Pilots lose filler caps in the field. We want the cap of a drone's spray tank to stay tied to its neck. Datum: the cap's axis, with z = 0 at the tank's deck.

- Cap: 120 mm across, top at z = 37. Its thread has a pitch of 6 mm and lets go after about two turns, 11 mm up; to come straight off the neck, the cap must rise 18 mm. A vent valve in its middle has a round shoulder, 14 mm across and 2.3 mm high, under a wider head; the tie can sit there.
- Neck: a fixed fork with a 14.4 mm gap takes an M3 bolt across it, 67.6 mm from the axis, at z = 6.

The cap weighs under 100 g and must hang clear of the opening while the tank is filled. The tie must not wind up as the cap turns, or flap into the way of a hand. Concentrated pesticide runs over it. 4,000 a year.

A cord would twist and hang about, so the tie is a flat strap that keeps its own shape: 14 mm wide, to fill the fork, and 2 mm thick.

At the cap it ends in a ring with a 14.4 mm hole. This turns freely on the vent's 14 mm shoulder, so the strap stays still while the cap is unscrewed. At the neck it ends in a 7 mm eye for the M3 bolt.

Between them it rises in an arch over the cap's edge and comes down outside it. Along the arch it is about 107 mm long. The cap's radius is 60 mm, so the cap can hang wholly beyond the bolt, with some 45 mm to spare. The arch also gives slack as the cap lifts. Some 61 mm of the strap lie over the cap to its edge, and 46 mm are left from there to the bolt, which is 31 mm lower while the cap is shut. So the cap can rise about 14 mm before the strap draws tight. That frees the thread, at 11 mm, but is 4 mm short of a straight lift off the neck: the cap must be tipped off toward the bolt, its far side first.

It is injection-moulded in TPE, a soft plastic that springs back into its arch. The common styrene-based grades swell in the solvents of pesticide concentrates, so it must be a copolyester grade (TPC), of about 40 Shore D, and a strip of it has yet to be soaked in the concentrates that are used. It lies on its side in the mould, where the whole arch is one plain outline; a pin forms the large hole.

The model, in OpenSCAD:

```openscad
// Tether.

$fn = 96;

CAP_TOP = 37;
TETHER_W = 14;
TETHER_T = 2;

// The tether's path
FLAT = 14;
RISE = 30;
SMALL_R = 10;
STRAIGHT = 18;
LARGE_R = 22;

TETHER_X = -(FLAT + (SMALL_R + LARGE_R) * sin(RISE) + STRAIGHT * cos(RISE) + LARGE_R);
TETHER_SCREW_Z = 6;
TETHER_EYE = 7;

z = CAP_TOP + TETHER_T / 2;
eps = 0.01;

// Centres of the two bends
up = [-FLAT, z + SMALL_R];
over = [TETHER_X + LARGE_R,
        z + SMALL_R - (SMALL_R + LARGE_R) * cos(RISE) + STRAIGHT * sin(RISE)];

function arc(centre, r, from, to, steps = 48) =
    [for (i = [0:steps])
        let (a = from + (to - from) * i / steps)
        centre + r * [cos(a), sin(a)]];

module band() {
    t = TETHER_T / 2;
    polygon(concat(
        [[0, z + t]],
        arc(up, SMALL_R - t, -90, -90 - RISE),
        arc(over, LARGE_R + t, 90 - RISE, 180),
        [[TETHER_X - t, TETHER_SCREW_Z], [TETHER_X + t, TETHER_SCREW_Z]],
        arc(over, LARGE_R - t, 180, 90 - RISE),
        arc(up, SMALL_R + t, -90 - RISE, -90),
        [[0, z - t]]
    ));
}

module profile() {
    difference() {
        union() {
            band();
            translate([TETHER_X, TETHER_SCREW_Z]) circle(d = TETHER_EYE);
        }
        translate([TETHER_X, TETHER_SCREW_Z]) circle(d = 3.2);
    }
}

module tether() {
    difference() {
        union() {
            rotate([90, 0, 0])
                linear_extrude(TETHER_W, center = true) profile();
            translate([0, 0, CAP_TOP]) cylinder(d = 24, h = TETHER_T);
        }
        translate([0, 0, CAP_TOP - 1]) cylinder(d = 14.4, h = 4);
    }
}

tether();
```
